This ring holds a rotating draw nut against the back of a chuck's plunger and passes on its 39 kN pull, a million times. All depths are from the ring's front, which lies on the plunger.
- Plunger: a skirt, 114 bore, surrounds the first 10; six M8 threads on 96, in pairs 15° either side of three lines at 120°.
- Nut: flange 76 across, 7.9 thick, its edges chamfered 0.5; behind it 67.9 across.
- Jaw hooks, 35 wide, between the pairs: they reach in from the front up to 13 deep. Their inner faces are at radius 39.5 at the front and slope 13° outward.
- Back plate: a stop face 31 behind the ring's front. The ring must meet it after 16 of travel.

It also houses a 5 mm ball, spring and M6 set screw that click into the nut's flange, 5 deep. Volume is 3,000 a year, and cost matters.

The stop fixes the thickness: 31 − 16 = 15. The ring is turned from 42CrMo4 tube that is sold tempered, which is strong enough and saves hardening and grinding.

The nut's flange lies in a seat 77 across and 8 deep, leaving 7 of steel to carry the pull. The seat's corner is R0.8. I estimate that the stress there ranges over 470 N/mm², so a sharp corner would be a mistake.

Outside, 113.96 centres the ring in the skirt. The hooks need notches 43 wide: 7.5 deep from the front, and right through beyond radius 40.5. Their roots are R3 and R5.5 against fatigue.

Six M8 screws enter from behind, with heads sunk 8.5 so that they stay off the stop face; 6.5 remains under them. Each carries 39 / 6 = 6.5 kN before prying.

The ball's radial hole, 5.2 across, lies midway between two screws, and the skirt covers its set screw.

The model, in build123d:

```python
"""Retaining ring."""

from math import cos, radians, sin
from build123d import *

PLAY = 0.04  # across, in the plunger's skirt
EDGE = 0.5
CHAMFER = 1
JAW_ANGLES = (0, 120, 240)
BETWEEN_JAWS = [a + 60 for a in JAW_ANGLES]
PAIRS = [a + side for a in BETWEEN_JAWS for side in (-15, 15)]
BODY_L = 91
RECESS_L = 5
BORE_Z = -30
SEAT_Z = RECESS_L - BODY_L
STROKE = 16
PLUNGER_L = 28
POCKET_R = 0.8
SKIRT_BORE = 114
RING_Z = BORE_Z - PLUNGER_L
STOP_L = 3
RING_D, RING_T = SKIRT_BORE - PLAY, RING_Z - SEAT_Z + STOP_L - STROKE
RING_NOTCH_W, RING_NOTCH_L, RING_NOTCH_X, RING_NOTCH_R = 43, 7.5, 40.5, 5.5  # room for the hooks
RING_ROOT_R = 3  # round roots keep the notches from cracking
RING_CIRCLE = 96
RING_CLEAR, RING_CBORE, RING_SINK = 8.4, 14, 8.5
NUT_D = 68
FLANGE_D = 76
FLANGE_T = 8
FLANGE_SEAT = FLANGE_D + 1
DETENT_ANGLE = BETWEEN_JAWS[1]
DETENT_Z = -5
DETENT_HOLE = 5.2
DETENT_M = 6
DETENT_TAP = 9
DOWN = (Align.CENTER, Align.CENTER, Align.MAX)


def on_circle(d, angles):
    return [(d / 2 * cos(radians(a)), d / 2 * sin(radians(a))) for a in angles]


def radial(angle, r, z):
    """A place whose z points away from the axis."""
    return Rot(0, 0, angle) * Pos(r, 0, z) * Rot(0, 90, 0)


def rims(part, d):
    """The round edges of one diameter, rear first."""
    return part.edges().filter_by(GeomType.CIRCLE).filter_by(lambda e: abs(2 * e.radius - d) < 1e-4).sort_by(Axis.Z)


with BuildPart() as ring:
    Cylinder(RING_D / 2, RING_T, align=DOWN)
    CounterBoreHole(NUT_D / 2, FLANGE_SEAT / 2, FLANGE_T)
    chamfer(rims(ring, RING_D), CHAMFER)
    chamfer(rims(ring, NUT_D), EDGE)
    fillet(rims(ring, FLANGE_SEAT)[0], POCKET_R)
    with BuildSketch(*[Plane.YZ.rotated((0, 0, a)) for a in JAW_ANGLES]):
        RectangleRounded(RING_NOTCH_W, 2 * RING_NOTCH_L, RING_ROOT_R)
    extrude(amount=RING_D, mode=Mode.SUBTRACT)
    with BuildSketch():
        with PolarLocations(RING_NOTCH_X, len(JAW_ANGLES)):
            RectangleRounded(RING_NOTCH_W, RING_NOTCH_W, RING_NOTCH_R, align=(Align.MIN, Align.CENTER))
    extrude(amount=-RING_T, mode=Mode.SUBTRACT)
    with Locations(Pos(0, 0, -RING_T) * Rot(180, 0, 0)), Locations(on_circle(RING_CIRCLE, PAIRS)):
        CounterBoreHole(RING_CLEAR / 2, RING_CBORE / 2, RING_SINK)
    with Locations(radial(DETENT_ANGLE, RING_D / 2, DETENT_Z)):
        CounterBoreHole(DETENT_HOLE / 2, DETENT_M / 2, DETENT_TAP, (RING_D - NUT_D) / 2)

result = ring.part
```
